Needed: 1,200 sliding bolts a year that lock the open arms of a drone. Each one wedges sideways in a tongue's eye, pulls the arm joint shut and leaves no slack.

Datum: the bolt's tip when locked; positive toward its back.
- Eye: in a 5 mm thick tongue from −0.8 to +4.2 mm. It tapers 1:3, from 7.9 mm at the bolt's side to 6.2 mm, and is set 0.45 mm off the bolt's axis so that one flank bears.
- Guide: 8 mm bore from +7.2 mm to beyond the bolt's back.
- Stroke: 7 mm back to release; up to 2.7 mm deeper as the joint wears.
- Drive: an M4 left-hand screw from the back, reaching to +7.5 mm when locked.
- Rotation is stopped by a 2 mm ball in a 2.1 mm groove along the guide, at 4 mm radius.
- Side load at the eye: 1.54 kN at full thrust.
- Greased, friction about 0.1; spray mist outside.

The cone matches the eye's 1:3 taper, from 5.6 mm at the tip to the full 7.97 mm after 7.1 mm. When locked, the cylinder therefore begins right at the guide's mouth. The taper's half angle is 9.5°. Friction of 0.1 on cone and guide adds up to 11.4°, so the load alone doesn't push the bolt back.

The side load acts about 5.1 mm outside the guide. That bends the hollow 7.97 mm section with 1,540 × 5.1 / 46.5 = 169 MPa. Strength is easy, but the cone's contact and the sliding call for a hard surface. I take stainless 420, turned, hardened to 48 HRC, then ground on cone and shank.

The bolt is 15 mm long and is its own nut, tapped M4 left-hand right through before hardening. At the tip 0.8 mm of wall is left round the thread. A shallow 2.1 mm dimple, 2 mm from the back, holds half of the key ball.

The model, in build123d:

```python
"""Lock bolt. It is the lock screw's nut, and a dimple holds its key ball"""

from typing import NamedTuple
from build123d import *

BASE = (Align.CENTER, Align.CENTER, Align.MIN)
DOWN = (0, 0, -1)
PITCH = {3: 0.5, 4: 0.7, 5: 0.8, 6: 1, 8: 1.25, 10: 1.5, 14: 1.5}  # M14 is fine


class Bore(NamedTuple):
    """A hole that enters at `at` and runs along `along`. A blind one ends in the drill's point; `lead` is a chamfer at its mouth."""

    at: tuple
    along: tuple
    d: float
    depth: float
    tap: bool = False
    blind: bool = False
    ream: bool = False
    lead: float = 0


GUIDE_D, BOLT_PLAY, BOLT_L = 8, 0.03, 15
KEY_BALL, KEY_PLAY, KEY_Z, KEY_DIMPLE = 2, 0.1, 13, 0.55  # half in the bolt, half in a groove along its guide
CONE_D = 5.6
CONE_TAPER = 1 / 3
LOCK_M = 4
BOLT_BORES = [Bore(((GUIDE_D - BOLT_PLAY) / 2, 0, KEY_Z), (-1, 0, 0), KEY_BALL + KEY_PLAY, KEY_DIMPLE, blind=True)]


def aim(at, way):
    """The place at `at` whose z points along `way`."""
    return Plane(at, z_dir=way).location


def drill(*bores):
    """Cuts the holes in the part that is being built. A blind thread's core hole goes three pitches further."""
    for b in bores:
        with Locations(aim(b.at, b.along)):
            Cylinder(b.d / 2, b.depth, align=BASE, mode=Mode.SUBTRACT)
            if b.lead:
                Cone(b.d / 2 + b.lead, b.d / 2, b.lead, align=BASE, mode=Mode.SUBTRACT)
            if b.blind:
                d, depth = (b.d - PITCH[b.d], b.depth + 3 * PITCH[b.d]) if b.tap else (b.d, b.depth)
                Cylinder(d / 2, depth, align=BASE, mode=Mode.SUBTRACT)
                with Locations((0, 0, depth)):
                    Cone(d / 2, 0, 0.3 * d, align=BASE, mode=Mode.SUBTRACT)


def turned(points):
    """The half section through (radius, z) points, to be revolved about z."""
    with BuildSketch(Plane.XZ) as half:
        Polygon(*points, align=None)
    return half.sketch


def lock_bolt_outline():
    """From the cone's tip at z = 0 to the chamfer at its back."""
    r = (GUIDE_D - BOLT_PLAY) / 2
    return [(CONE_D / 2, 0), (r, (2 * r - CONE_D) / CONE_TAPER), (r, BOLT_L - 0.3), (r - 0.3, BOLT_L)]


with BuildPart() as bolt:
    revolve(turned([(0, 0), *lock_bolt_outline(), (0, BOLT_L)]), Axis.Z)
    drill(Bore((0, 0, BOLT_L), DOWN, LOCK_M, BOLT_L, True), *BOLT_BORES)

result = bolt.part
```
